- Closes the drain neck under a spray tank and holds the outlet fitting against it. The operator opens it by hand, often in gloves, for draining and rinsing.
- The neck points down and has a 63-400 thread: crest 62 mm, root 59.6 mm, pitch 4.23 mm, one and a half turns.
- The outlet has a round flange, 60 mm in diameter, whose underside lies 5.1 mm below the neck's mouth when its gasket is squeezed. A 23 mm stem hangs from the flange.
- The stem ends in a hose elbow, 20.5 mm below the flange's underside. Outlet, elbow and hose must not turn with the cap, and stay connected while it is off.
- Liquid head at 3 g: about 5 kPa.
- Farm chemicals, sun.
- 200 a year.

Since the hose may not turn, the cap has to be a union nut: it turns round the outlet and draws its flange up. I turn it from HDPE bar, which resists the chemicals. Plain HDPE goes brittle in the sun, so the bar must be a UV-stabilised grade. At 200 a year a moulding tool isn't worth making.

The floor is 3 mm thick with a 23.5 mm hole, so it slides on the 23 mm stem. Three turns free the thread and lower the cap 12.7 mm, and the stem leaves 17.5 mm above the elbow.

The thread has a 60.3 mm core and a 62.7 mm major diameter, 0.35 mm of play a side on the neck. The outlet's 60 mm flange just passes that core. Below the thread a 63 mm relief gives the tool its run-out and the flange some room.

Liquid pushes with only 14 N, so sealing the gasket governs. The outside is 72 mm in diameter and 18 mm high, with eight shallow flutes for gloved fingers.

CAD program (CadQuery, mm):

```python
"""Sump cap. A union nut: for rinsing it is screwed off the neck and let down the outlet, which doesn't turn.
Its origin is the middle of the floor's underside, and z looks up; the neck's mouth lies at z = 8.1."""

import math
import cadquery as cq

LEAD_IN = 0.4  # chamfer round the cap's lower outer edge
TANK_WALL = 3
SUMP_Z, SUMP_CAP_D, SUMP_CAP_H = 326, 72, 18
SUMP_FLUTES, SUMP_FLUTE_D, SUMP_FLUTE_DEEP, SUMP_FLUTE_H = 8, 8, 1.2, 12
SUMP_RELIEF_D = 63  # run-out of the cap's thread
NECK_ROOT_D = 59.6
NECK_PITCH = 4.23
NECK_FLANK = 30
NECK_LEAD = 2.4
NECK_TURNS = 1.5
NECK_THREAD_Z = -NECK_LEAD - NECK_TURNS * NECK_PITCH
CLOSURE_D, CLOSURE_CORE_D, CLOSURE_GROOVE_W = 62.7, 60.3, 1.8  # the cap's 63-400 thread: major, minor, the groove's floor
CLOSURE_RUN_OUT, CLOSURE_SHIFT = 1.3, 0.58  # it ends short of the mouth, and the gasket holds it on one flank of the ridge
OUTLET_HOLE = 23.5
OUTLET_FLANGE_T = 3
STRAINER_FITTED = 2.1
OUTLET_TOP = TANK_WALL + OUTLET_FLANGE_T
SUMP_MOUTH = SUMP_Z + OUTLET_TOP + STRAINER_FITTED


def thread_turns(d, width, turns):
    """A right-handed 63-400 ridge, or a cap's groove for it, with this width at this diameter. It rises from the x axis."""
    depth = (d - NECK_ROOT_D) / 2 + 0.3
    half = [(d / 2, width / 2), (d / 2 - depth, width / 2 + depth * math.tan(math.radians(NECK_FLANK)))]
    path = cq.Wire.makeHelix(NECK_PITCH, turns * NECK_PITCH, d / 2)
    return (
        cq.Workplane("XZ")
        .polyline(half + [(r, -z) for r, z in half[::-1]])
        .close()
        .sweep(path, isFrenet=True)
    )


def closure_skirt(d, length):
    """The cap's threaded wall. Its origin is the neck's mouth, and z looks out of the neck."""
    skirt = (
        cq.Workplane("XY", origin=(0, 0, -length))
        .circle(d / 2)
        .circle(CLOSURE_CORE_D / 2)
        .extrude(length - CLOSURE_RUN_OUT)
    )
    groove = thread_turns(CLOSURE_D, CLOSURE_GROOVE_W, 1)
    for turn in range(-1, 3):
        skirt = skirt.cut(groove.translate((0, 0, NECK_THREAD_Z + CLOSURE_SHIFT + turn * NECK_PITCH)))
    return skirt


seat = SUMP_MOUTH - SUMP_Z
skirt = (
    closure_skirt(SUMP_CAP_D, SUMP_CAP_H - seat)
    .rotate((0, 0, 0), (1, 0, 0), 180)
    .translate((0, 0, seat))
)
flutes = (
    cq.Workplane("XY")
    .polarArray((SUMP_CAP_D + SUMP_FLUTE_D) / 2 - SUMP_FLUTE_DEEP, 0, 360, SUMP_FLUTES)
    .circle(SUMP_FLUTE_D / 2)
    .extrude(SUMP_FLUTE_H)
)

result = (
    cq.Workplane("XY")
    .circle(SUMP_CAP_D / 2)
    .extrude(seat + CLOSURE_RUN_OUT)
    .faces("<Z")
    .edges()
    .chamfer(LEAD_IN)
    .faces(">Z")
    .workplane()
    .hole(SUMP_RELIEF_D, seat + CLOSURE_RUN_OUT - TANK_WALL)
    .faces("<Z")
    .workplane()
    .hole(OUTLET_HOLE)
    .union(skirt)
    .cut(flutes)
)
```
